This part keeps a valve spindle from turning while a screw drives it, and carries the electrical gear beside it. Take as datum the axis of the spindle's 20 mm guide pin with the valve shut, x toward the nozzle and y up: the pin travels to x = −100 and presses up or down with at most 833 N; the frame's flat face has M10 threads at x = −48 and −280, y = ±78; two switch brackets take M5 screws at x = −5, 15, −95 and −115, y = 84; a junction box takes M6 at x = −160 and −240, y = ±50, and a cable post M6 at (−42, 52). Bolt heads and the frame's rear flange leave room from x = 33 to −314, the air is damp, and the yearly need is 20.

A flat plate does both jobs, so I cut it by laser from 12 mm mild steel S235 and blacken it. Blackening alone lets it rust in damp air, so it is oiled straight afterwards and again at each service. At 320 × 184 mm it reaches all the threads and stays inside the room along the spindle.

The slot is milled after cutting, because the pin runs on its sides. At 20.1 mm wide it leaves 0.1 mm of play. It is 128 mm long, so the pin stops 4 mm short of either end and the slot never becomes the valve's stop. The pin touches its side along a line, with up to 833 / 12 = 69 N/mm. Unhardened steel will bed in there, so its wear has to be tested.

The 12 mm thickness also gives the M5 and M6 screws full threads in the plate itself, so switches and box come off from the front without nuts behind. Four 11 mm holes take the frame's screws.

CAD program (CadQuery, mm):

```python
"""Guide plate. Keeps the valve spindle from turning; x runs toward the nozzle from the shut guide pin, y up, and z = 0 lies on the frame's face."""

import cadquery as cq


def corners(x, y):
    return [(-x, -y), (x, -y), (x, y), (-x, y)]


STROKE = 100
ROD_END_S = 1826
CROSSHEAD_L = 36
GUIDE_PIN_D = 20
CROSSHEAD_S = ROD_END_S - CROSSHEAD_L / 2
PLATE_T = 12
PLATE_S = 1782
PLATE_L = 320
PLATE_W = 184
PLATE_SCREWS = [(s, v) for s in (1856, 2088) for v in (-78, 78)]
SWITCH_V = 26
SWITCH_BEYOND = 5  # each switch stands this far beyond the end of the guide pin's travel
SWITCH_STATIONS = (CROSSHEAD_S - SWITCH_BEYOND, CROSSHEAD_S + STROKE + SWITCH_BEYOND)
CARRIER_SCREWS = [(-10, 58), (10, 58)]
JBOX_S = 2008
JBOX_SCREWS = corners(40, 50)
SIDE_GLAND_Y = 64
CLIP_LOOP = (12, 4.4)
PLATE_CLIP = (1850, SIDE_GLAND_Y - CLIP_LOOP[0])
METRIC = {4: (0.7, 4.5, 7, 2.8, 3.2, 7), 5: (0.8, 5.5, 8, 3.5, 4.7, 8.5), 6: (1, 6.6, 10, 4, 5.2, 10), 8: (1.25, 9, 13, 5.3, 6.8, 13), 10: (1.5, 11, 16, 6.4, 8.4, 16),
          12: (1.75, 13.5, 18, 7.5, 10.8, 18), 16: (2, 17.5, 24, 10, 14.8, 24), 20: (2.5, 22, 30, 12.5, 18, 30), 24: (3, 26, 36, 15, 21.5, 36)}

GUIDE_BOLTS = [(CROSSHEAD_S - s, v) for s, v in PLATE_SCREWS]
GUIDE_THREADS = {5: [(CROSSHEAD_S - s + x, SWITCH_V + y) for s in SWITCH_STATIONS for x, y in CARRIER_SCREWS],
                 6: [(CROSSHEAD_S - JBOX_S + x, y) for x, y in JBOX_SCREWS] + [(CROSSHEAD_S - PLATE_CLIP[0], PLATE_CLIP[1])]}

guide = (
    cq.Workplane("XY", origin=(CROSSHEAD_S - PLATE_S - PLATE_L, 0, 0))
    .box(PLATE_L, PLATE_W, PLATE_T, centered=(False, True, False))
    .edges("|Z").fillet(10)
    .faces(">Z").workplane(origin=(0, 0, PLATE_T))
    .pushPoints([(-STROKE / 2, 0)])
    .slot2D(STROKE + GUIDE_PIN_D + 8, GUIDE_PIN_D + 0.1)
    .cutThruAll()
    .pushPoints(GUIDE_BOLTS)
    .hole(METRIC[10][1])
)
for m, places in GUIDE_THREADS.items():
    guide = guide.pushPoints(places).hole(m)

result = guide
```
